A folded hood covers a small motor on a travelling carriage, and its rear end is open. Close it.

Take the top of the carriage's hood plate as zero height. The hood's outside is 130 mm wide and reaches from 9 mm below zero, beside the plate's edges, to 138 mm above it, with an 11 mm bevel at 45° along each upper edge and bends of R3 outside. It is 1.5 mm DC01 sheet, and its rear edge is square. The hood plate runs on beneath the opening, and hood and closure must lift off it together.

There are 23 mm free behind the hood before a bellows begins. The closure takes no load but a push of the hand, travels at 1 m/s, and is seen from behind. Oil mist and slivers must stay out. One per machine, 200 machines a year.

A flat plate is enough, with a foam strip along its lower edge. It butts against the hood's square rear edge and is welded to it, so the two lift off as one and no screws or flanges are needed.

It is cut from the same 1.5 mm DC01 as the hood: equal thickness welds evenly, and both take the same paint. The outline repeats the hood's outside, 130 mm wide with the two 11 mm bevels. Its corners are rounded R3, like the hood's bends, so the upper edges run flush and need little dressing.

The lower edge ends 0.3 mm above the hood plate. The hood then seats without the closure touching first, and the slit is too narrow for most slivers. Oil mist still gets through it, and at the rounded lower corners it widens to 0.7 mm. The plate alone doesn't keep the mist out, so a strip of closed-cell nitrile foam, 127 mm long, 10 mm high and 3 mm thick, is stuck inside along the lower edge after painting. It fills the width between the hood's sides and stands 1 mm below that edge, so that the hood plate presses it back by 0.7 mm and the slit is closed, corners included. The program builds it so pressed, 9.3 mm high, but apart from the plate, which alone is the result. The designer of the hood's assembly is asked to list the strip as a piece of its own, one per machine, and to have it stuck in before the hood is put on.

Laser cutting gives the finished outline, and nothing is folded.

The part in CadQuery (millimetres):

```python
"""Hood back and its foam strip, where they stand in the machine: the top of the hood plate is at z = 1328, and the hood lies toward -x."""

import cadquery as cq

SHEET = 1.5
HOOD_BASE_Z = (1320, 1328)
HOOD_X, HOOD_W, HOOD_Z, HOOD_BEVEL = (-905, -760), 65, (1319, 1466), 11
SLIT = 0.3


def hood_section(low):
    w, top, b = HOOD_W, HOOD_Z[1], HOOD_BEVEL
    return [(b - w, top), (w - b, top), (w, top - b), (w, low), (-w, low), (-w, top - b)]


result = (
    cq.Workplane("YZ", origin=(HOOD_X[1], 0, 0))
    .polyline(hood_section(HOOD_BASE_Z[1] + SLIT))
    .close()
    .extrude(-SHEET)
    .edges("|X")
    .fillet(2 * SHEET)
)
```
